- A safety scanner looks out through a slot across a vehicle's tail. This piece closes the space behind the slot, so that dirt and hands don't reach the electrics.
- Datum: scanner axis; x to the rear.
- The slot is 30 mm high. A sill and a roof plate lie level with its lower and upper edges.
- The scanner's turret has a radius of 40 mm.
- It must see 178°, so nothing may stand behind the axis line x 0 within the slot.
- The tail's skin has inner corners of 63 mm radius about (-40, ±330); the slot ends 45° round each.
- A battery stands with its rear face at x -63.
- On each side, from y 235 to 335, the pad of a rear castor stands at the height of the slot. It reaches back to x -35, and 2 mm farther when its rocker swings.
- No load. 200 a year; part of a welded, painted shell.

The wall must pass between turret and battery in the middle, yet behind the castor pads on its way to the skin's corners, without entering the view. A straight strip can't do both, so it has three flats: 100 mm across the middle at x -50, then two wings that lean back by about 8° to the corners.

In the middle that leaves 9 mm to the turret and 12 mm to the battery. The wings pass about 12 mm behind the castor pads, and 10 mm at the end of their swing. The rear edges of the wings end at x -0.9, just ahead of the scanner's axis line, past the ends of the slot and 0.5 mm from the skin.

It is a laser-cut strip of 2 mm S235, 30 mm high, with two shallow bends. It fits exactly between sill and roof and is welded to both. Nothing loads it, so it needs no flanges; sill and roof hold it along its whole length.

The part in FreeCAD (millimetres):

```python
"""Well wall. Here x and y count from the vehicle's middle, so the scanner's axis is at x 480; z 0 is the top of the sill."""

import math
import FreeCAD as App
import Part
from FreeCAD import Vector

HALF_L, HALF_W = 530, 395
END_FLAT, END_SWEEP, CORNER_R = 95, 6, 65  # half the flat middle of an end face, the sweep beside it, the corners
SKIN_T = 2
REAR_SLOT_H = 30
WELL_X = 430
WELL_FLAT = 50
WELL_END = 52


def tan(degrees):
    return math.tan(math.radians(degrees))


CORNER = Vector(HALF_L - (HALF_W - END_FLAT) * tan(END_SWEEP) - CORNER_R * tan(45 - END_SWEEP / 2), HALF_W - CORNER_R, 0)  # centre of the rear right one
END = math.radians(WELL_END)
WELL_TIP = CORNER + Vector(math.cos(END), math.sin(END), 0) * (CORNER_R - SKIN_T - 1)
BEND = math.atan2(WELL_TIP.x - WELL_X, WELL_TIP.y - WELL_FLAT)


def side(d):
    """The wall's middle line, moved by d towards +x, with sharp bends."""
    bend = Vector(WELL_X + d, WELL_FLAT - d * math.tan(BEND / 2), 0)
    tip = WELL_TIP + Vector(math.cos(BEND), -math.sin(BEND), 0) * d
    return [Vector(tip.x, -tip.y, 0), Vector(bend.x, -bend.y, 0), bend, tip]


points = side(SKIN_T / 2) + side(-SKIN_T / 2)[::-1]
wall = Part.Face(Part.makePolygon(points + points[:1])).extrude(Vector(0, 0, REAR_SLOT_H))

# the inner bend radius is one thickness
bends = [e for e in wall.Edges if e.BoundBox.ZLength > REAR_SLOT_H / 2 and abs(e.CenterOfMass.y) < WELL_FLAT + SKIN_T]
wall = wall.makeFillet(SKIN_T, [e for e in bends if e.CenterOfMass.x > WELL_X])
bends = [
    e for e in wall.Edges
    if e.BoundBox.ZLength > REAR_SLOT_H / 2 and abs(e.CenterOfMass.y) < WELL_FLAT + SKIN_T and e.CenterOfMass.x < WELL_X
]
wall = wall.makeFillet(2 * SKIN_T, bends)

result = wall
Part.show(result)
```
